- Two of these hold a slotted aluminium profile on top of two steel posts, one at each post.
- Datum: the joint where the profile's lower edge rests on the post. The front faces of both are flush.
- Post: 60 mm wide, with two M6 threads 40 mm below the joint, 40 mm apart.
- Profile: 180 mm high, 2.8 kg, with a 10 mm slot along it for M6 slot nuts, its centre 22.5 mm above the joint.
- The profile carries position markers, so it must be levelled and then stay put.
- Load: a careless pull of 50 N forward at the profile's top edge, for each joint.
- A moving steel plate passes 23 mm in front of the faces, just below the joint.
- Ten a year, indoors.

What's needed is a flat strap across the joint. I cut it by laser from 6 mm S235, with its four holes, and black it.

The pull gives 50 N x 220 mm = 11 N m at the post's screws. Their holes leave 46 mm of width there, so the strap sees 11,000 / 276 = 40 MPa, and 6 mm is ample. It also leaves 17 mm to the plate that passes.

The strap is as wide as the post and 86 mm high, which leaves about 12 mm from each hole centre to the nearest end. Both pairs of holes are 40 mm apart, the upper pair on the slot's centre line. They are 7 mm for M6 screws, so the profile can be levelled by about half a millimetre before the screws are tightened. The corners have a 3 mm radius.

The part in FreeCAD (millimetres):

```python
"""Beam plate. z is measured from the floor, and the joint lies at z = 920; the front faces of post and profile lie at y = 0."""

import FreeCAD as App
import Part
from FreeCAD import Vector

FRONT = Vector(0, -1, 0)


def pair(half, middle=0):
    return middle - half, middle + half


BEAM_Z = 1010
SLOT_PITCH = 45
SLOT_Z = [BEAM_Z + SLOT_PITCH * (1.5 - k) for k in range(4)]
BEAM_POST_W = 60
BEAM_PLATE_Z, BEAM_PLATE_T, BEAM_PLATE_X, BEAM_PLATE_SCREW_Z = (868, 954), 6, pair(20), 880

plate = Part.makeBox(
    BEAM_POST_W, BEAM_PLATE_T, BEAM_PLATE_Z[1] - BEAM_PLATE_Z[0],
    Vector(-BEAM_POST_W / 2, -BEAM_PLATE_T, BEAM_PLATE_Z[0]),
)
corners = [e for e in plate.Edges if abs(e.BoundBox.YLength - BEAM_PLATE_T) < 0.01]
plate = plate.makeFillet(3, corners)

holes = [
    Part.makeCylinder(7 / 2, BEAM_PLATE_T, Vector(x, 0, z), FRONT)
    for x in BEAM_PLATE_X
    for z in (BEAM_PLATE_SCREW_Z, SLOT_Z[3])
]
plate = plate.cut(holes)

result = plate
Part.show(result)
```
